This plate forms the right flank of a crawler's lifting platform and guides the crosshead that raises it. In x from the middle axle and z from the lift screw's axis, it joins a rear block (M4 at (−118, 7), (−72, 17), (−72, −1)), a link pivot (M4 at (−48, 0)), a drive housing and roof (M2.5 at (6, 20), (19, 20), (72, 20), (72, 12)) and a front housing (M2.5 at (118, 20), M4 at (133, 13), (149, 13)). The crosshead's 7.95 mm bush travels from x = 131, where the plate must stop it, to 81, where the housing does. Its head runs 3.2 mm outside the blocks. A snatch puts 210 N upright on the pivot and 850 N lengthwise between pivot and drive housing. It works in sewage; 150 a year.

One flat plate can locate every block and guide the crosshead as well, so their positions come from one piece. It is 3 mm stainless 304, laser-cut, drilled and countersunk, 294 mm long. The bush's head then runs 0.2 mm clear of its face, so all screw heads are sunk. Hands meet the plate when the crawler is lifted, and edges left sharp by the laser could cut them: those of the outline, slot and window are broken by 0.3 mm on both faces. That leaves 2.4 mm of the plate's thickness to guide the bush.

The slot is 8.4 mm wide for the 7.95 mm bush, which leaves room for grit. Its centres lie at x = 81 and 130.9, so its front end stops the bush. At the rear the bush still has about 0.2 mm left when the housing stops the crosshead.

The lengthwise 850 N has least room at the pivot's sunk hole and the window above it, where about 53 mm² are left: 850 / 53 = 16 MPa on average. But the load runs along z = 0, below the plate's middle, and so bends it too. This tells most at the notch in the lower edge near x = −33, where the plate is 26.6 mm high and its middle lies 11.7 mm above the load: 850 / 80 + 850 × 11.7 / 355 = 39 MPa, against a yield of about 205 MPa. Four M2.5 screws pass it on to the drive housing, about 213 N each on average. As they sit some 18 mm above the load's line, the one at (72, 12) takes the most, about 270 N. The plate also has an 18 × 10 mm window at (−50, 12).

The model, in CadQuery:

```python
"""Right side plate, drawn flat: x runs from the middle axle, y is the height above the lift screw's axis, z points outward from the blocks' face."""

import cadquery as cq

CLEARANCE = {1.6: 1.8, 2: 2.4, 2.5: 2.9, 3: 3.4, 4: 4.5, 5: 5.5}
SUNK_HEAD = 2.24  # ISO 10642, times the thread
EDGE_BREAK = 0.3  # of cut edges that a hand meets
PLATE_T = 3
BASE_PIVOT_X, MID_PIVOT_X, TOP_PIVOT_X = -41, 45, -48
SLIDER_X = 2 * MID_PIVOT_X - BASE_PIVOT_X
SLIDE = 50
SLOT_W = 8.4
SIDE_TOP = 25
SIDE_REAR = -136
SIDE_FRONT = 158
SIDE_BOTTOM = -11
SIDE_TAIL = [(SIDE_REAR, SIDE_TOP, 24), (SIDE_REAR, SIDE_BOTTOM, 9)]
SIDE_PLATE = [*SIDE_TAIL, (-62, SIDE_BOTTOM, 20), (-42, -8, 2), (-34, 0, 6), (-23, -7, 4), (5, -8, 20), (43, -1, 2), (49, 3, 5), (55, -1, 2), (66, -1, 4), (78, -9, 6),
              (SIDE_FRONT, -9, 1), (SIDE_FRONT, SIDE_TOP, 1)]
SIDE_WINDOW, SIDE_WINDOW_SIZE = (-50, 12), (18, 10)
BLOCK_SCREWS, NOSE_SCREWS = [(-118, 7), (-72, 17), (-72, -1)], [(133, 13), (149, 13)]
HOUSING_SCREWS, ROOF_SCREW = [(6, 20), (19, 20), (72, 20), (72, 12)], (118, 20)


def countersunk(body, places, m):
    top = body.faces(">Z").workplane(origin=(0, 0, 0))
    return top.pushPoints(places).cskHole(CLEARANCE[m], SUNK_HEAD * m, 90)


plate = cq.Workplane("XY").polyline([(x, y) for x, y, size in SIDE_PLATE]).close().extrude(PLATE_T)
for x, y, size in SIDE_PLATE:
    plate = plate.edges(cq.selectors.NearestToPointSelector((x, y, PLATE_T / 2))).fillet(size)

travel = SLIDE - 0.1
slot = cq.Workplane("XY").center(SLIDER_X - SLIDE + travel / 2, 0).slot2D(travel + SLOT_W, SLOT_W).extrude(PLATE_T)
window = cq.Workplane("XY").center(*SIDE_WINDOW).slot2D(*SIDE_WINDOW_SIZE).extrude(PLATE_T)
plate = plate.cut(slot).cut(window)
plate = plate.faces("|Z").edges().chamfer(EDGE_BREAK)  # outline, slot and window, on both faces

plate = countersunk(plate, [*BLOCK_SCREWS, *NOSE_SCREWS, (TOP_PIVOT_X, 0)], 4)
plate = countersunk(plate, [*HOUSING_SCREWS, ROOF_SCREW], 2.5)

result = plate
```
